The slide-in battery of a palm-sized drone needs an upper housing. Coordinates: x from the centre plane, y forward, z up; all as fitted.
- Bay: guides at x ±12.25 near its ceiling, which lies at z 24.3. The door's upper corners are filled at 45°, along |x| + z = 34.8. The battery must not enter upside down.
- Lower housing: joins at z 4.2, 24.6 mm wide, from y -67 to 1. Its own front wall, up to z 14.9, closes the case's front opening below the connector.
- Cell: 22 x 55 x 14 mm, centre y -36.3, base z 7.3; above it, soft foam and swelling need 12 % of its thickness.
- Charger board: 21.6 x 16.8 x 0.8 mm, upright, front face y -5.4, top edge z 21.2. It gives off heat.
- Connector: 12 x 5 mm, facing forward at z 17.6.
- A thumb latch needs the tail open over 20 mm of width up to z 6.3.
- The 45 g battery may fall 1 m by itself.
- Quantity: 100,000 a year.

The bay leaves little beside a 22 mm cell, so the walls are 1.0 mm ABS. The sides lean in by 0.2 mm toward the top; this frees the moulding from its core and gives clearance at the guides.

The roof's underside lies at z 23.0, 1.7 mm over the cell, which is 12 % of its thickness. Both long top edges are chamfered by 2 mm to pass the door's filled corners. Upside down, the square lower edges would strike them.

For the fall, the upright corners have a 1.6 mm outside radius and the inside corners a nominal 0.6 mm, so the wall stays even. Sharp upper corners in the front and tail openings, or sharp roots at the board's guides, would let a fall start a crack there. So the openings' corners have a 0.5 mm radius and the guides' roots a nominal 0.4 mm. The tail opening is 21 mm wide, which keeps 20 mm clear at its top; 20.4 mm would leave only 19.4 mm between the round corners. The connector's upper corners clear those of the front opening by 0.17 mm. Only where the slots' ceilings meet their cheeks, inside the guides, do the corners stay square, to take the board's edge.

Two slotted guides hold the board's top edge with 0.1 mm at each face, so it needs no screws. Four slots in the roof let out its heat. The front opening for the connector and the tail opening for the latch both reach the rim, so the core forms them without slides.

The model, in build123d:

```python
"""Battery case."""

import math
from build123d import *

WALL = 1.2
THIN = 1.0
DRAFT, SHUT_OFF = 0.7, 2.2  # degrees: on walls, and where steel shuts on steel
CORNER_R, ROOT_R, OPENING_R = 0.6, 0.4, 0.5  # inside corners: between walls, at the guides' roots, and at the tops of the openings
SMALL_BOARD_T = 0.8
PACK_W, PACK_Z, PACK_TOP, PACK_FRONT, PACK_TAPER = 12.3, 3, 24, 1, 0.2
PACK_KEY = 2  # the top edges are chamfered like the door's corners, so the battery goes in one way up only
PACK_R = CORNER_R + THIN
PACK_PLAN = [(0, -67.5, 50), (PACK_W, -65.9, PACK_R), (PACK_W, PACK_FRONT, PACK_R)]
CELL_Z = 7.3
PACK_BOARD = (21.6, 16.8)
PACK_BOARD_Y = -5.4
PACK_BOARD_Z = 12.8
CONTACT_Z = 17.6


def lean(height, draft=DRAFT):
    return abs(height) * math.tan(math.radians(draft))


def flipped(points):
    return [(-p[0], *p[1:]) for p in reversed(points)]


def both(half):
    """The whole plan from its right half."""
    return [*half, *flipped([p for p in half if p[0]])]


def rectangle(x0, x1, y0, y1, r=0):
    return [(x0, y0, r), (x1, y0, r), (x1, y1, r), (x0, y1, r)]


def outline(points, inset=0, z=0):
    """A sketch at height z through anticlockwise corners (x, y, radius), moved in by inset."""
    spots, count = [Vector(p[0], p[1], z) for p in points], len(points)
    ways = [(spots[(k + 1) % count] - spots[k]).normalized() for k in range(count)]
    corners = []
    for k, point in enumerate(points):
        before, after = ways[k - 1], ways[k]
        inward = Vector(-before.Y - after.Y, before.X + after.X) / (1 + before.dot(after))
        at, turn = spots[k] + inward * inset, math.atan2(before.cross(after).Z, before.dot(after))
        if len(point) < 3 or not point[2]:
            corners.append([at])
            continue
        radius = max(point[2] - math.copysign(1, turn) * inset, 0.2)
        reach, rise = radius * math.tan(abs(turn) / 2), math.copysign(radius / math.cos(turn / 2) - radius, turn)
        corners.append([at - before * reach, at + inward.normalized() * rise, at + after * reach])
    edges = []
    for corner, following in zip(corners, corners[1:] + corners[:1]):
        edges += [Edge.make_three_point_arc(*corner)] if len(corner) > 1 else []
        edges.append(Edge.make_line(corner[-1], following[0]))
    return Face(Wire(edges))


def stack(*sketches):
    """A ruled loft through sketches."""
    return Solid.make_loft([sketch.outer_wire() for sketch in sketches], ruled=True)


def prism(points, z0, z1, draft=0, inset=0):
    """An outline drawn at z0 and extruded to z1, narrowing by the draft."""
    if draft:
        return stack(outline(points, inset, z0), outline(points, inset + lean(z1 - z0, draft), z1))
    return Solid.extrude(outline(points, inset, z0), (0, 0, z1 - z0))


def along(profile, y0, y1):
    """A front profile (x, z) extruded from y0 to y1."""
    return Plane.XZ * prism(profile, -y1, -y0)


def twin(solid):
    """A solid and its mirror image on the left."""
    return [solid, solid.mirror(Plane.YZ)]


def cut(solids):
    add(solids, mode=Mode.SUBTRACT)


def pad(points, z0, z1, draft=0, mode=Mode.ADD):
    add(prism(points, z0, z1, draft), mode=mode)


def pocket(points, z0, z1, draft=0):
    pad(points, z0, z1, draft, Mode.SUBTRACT)


def inside_corners(part, x=(0, 99), y=(-99, 99), z=(-99, 99), longer=0):
    """The sharp inside edges whose middles lie within these spans, or at these levels, on the right and on the left."""
    spans = [span if isinstance(span, tuple) else (span - 0.05, span + 0.05) for span in (x, y, z)]
    sides, corners = {}, []
    for face in part.faces():
        for edge in face.edges():
            sides.setdefault(edge, []).append(face)
    for edge, faces in sides.items():
        at = edge @ 0.5
        if edge.length > longer and all(low <= value <= high for value, (low, high) in zip((abs(at.X), at.Y, at.Z), spans)):
            one, other = faces[0].normal_at(at), faces[-1].normal_at(at)
            if one.get_angle(other) > 25 and part.is_inside(at + (one - other) * 0.02):
                corners.append(edge)
    return corners


def round_inside(piece, radius, **where):
    fillet(inside_corners(piece.part, **where), radius)


PACK_SEAM, LATCH_ROOF = PACK_Z + WALL, CELL_Z - THIN
KNEE_X, KNEE_Z = PACK_W - PACK_TAPER - THIN, PACK_TOP - PACK_KEY - 0.4 * THIN  # where the side wall meets the chamfer, inside


def opening(half, top, y0, y1, draft=0):
    """An opening in an end wall, from below the rim up to round corners."""
    narrow = half - lean(top - PACK_SEAM + 1, draft)
    return along([(-half, PACK_SEAM - 1), (half, PACK_SEAM - 1), (narrow, top, OPENING_R), (-narrow, top, OPENING_R)], y0, y1)


def pack_notches():
    """Openings in the case for the connector and over the latch."""
    return [opening(7, CONTACT_Z + 2.7, PACK_FRONT - 3, PACK_FRONT + 2, SHUT_OFF), opening(10.5, LATCH_ROOF, -70, -63)]


def pack_hull(inset):
    rim, knee, roof = (both([PACK_PLAN[0], *((x, y, r + more) for x, y, r in PACK_PLAN[1:])]) for more in (0, 0.4, PACK_KEY + 0.4))
    return stack(outline(rim, inset, PACK_SEAM - inset), outline(knee, inset + PACK_TAPER, PACK_TOP - PACK_KEY - 0.4 * inset), outline(roof, PACK_TAPER + PACK_KEY + 0.4 * inset, PACK_TOP - inset))


def charger_vents(xs):
    """Slots in the roof, just ahead of the charger board"""
    return [rectangle(x - 0.6, x + 0.6, PACK_BOARD_Y + 1, PACK_FRONT - PACK_KEY - 1.2, 0.5) for x in xs]


def board_guide(y0, y1, foot):
    """The right guide; its round roots follow the side wall, the chamfer and the roof, and are sunk a little into them."""
    inner, roof = PACK_BOARD[0] / 2 - 0.9, PACK_TOP - THIN

    def level(root, z):
        rear, front = y0 - lean(z - foot + 0.5), y1 + lean(z - foot + 0.5)
        return outline([(inner - 1.3, rear), (root, rear, ROOT_R), (root, rear - 0.6), (root + 1, rear - 0.6),
                        (root + 1, front + 0.6), (root, front + 0.6), (root, front, ROOT_R), (inner - 1.3, front)], z=z)

    side = [(inner, foot), (KNEE_X + 0.04, foot, ROOT_R), (KNEE_X + 0.04, foot - 0.6), (PACK_W, foot - 0.6), (PACK_W, PACK_TOP),
            (inner - 1.2, PACK_TOP), (inner - 1.2, roof + 0.02), (inner - lean(roof - foot), roof + 0.02, 1)]
    return stack(level(KNEE_X + 0.05, foot - 0.5), level(KNEE_X + 0.02, KNEE_Z), level(KNEE_X - 1.78, KNEE_Z + 1.8)) & along(side, y0 - 2, y1 + 2)


board_top = PACK_BOARD_Z + PACK_BOARD[1] / 2
with BuildPart() as case:
    add(pack_hull(0))
    fillet(case.edges().filter_by(Plane.XY).filter_by_position(Axis.Z, PACK_TOP - PACK_KEY, PACK_TOP), PACK_R)
    cut(pack_hull(THIN))
    round_inside(case, CORNER_R)
    cut(pack_notches())
    for vent in charger_vents((-7.8, -5.4, 5.4, 7.8)):
        pocket(vent, PACK_TOP - THIN, PACK_TOP)

    # Slotted guides for the board
    back, face = PACK_BOARD_Y - SMALL_BOARD_T - 0.1, PACK_BOARD_Y + 0.1
    add(twin(board_guide(back - THIN, face + THIN, board_top - 2) & pack_hull(THIN / 2)))
    slot = [(-KNEE_X, board_top - 3), (KNEE_X, board_top - 3), (KNEE_X, board_top + 0.1, ROOT_R), (-KNEE_X, board_top + 0.1, ROOT_R)]
    cut(prism(rectangle(-KNEE_X - 0.01, KNEE_X + 0.01, back, face, ROOT_R), board_top - 2.5, board_top + 1) & along(slot, back - 1, face + 1))

result = case.part
```
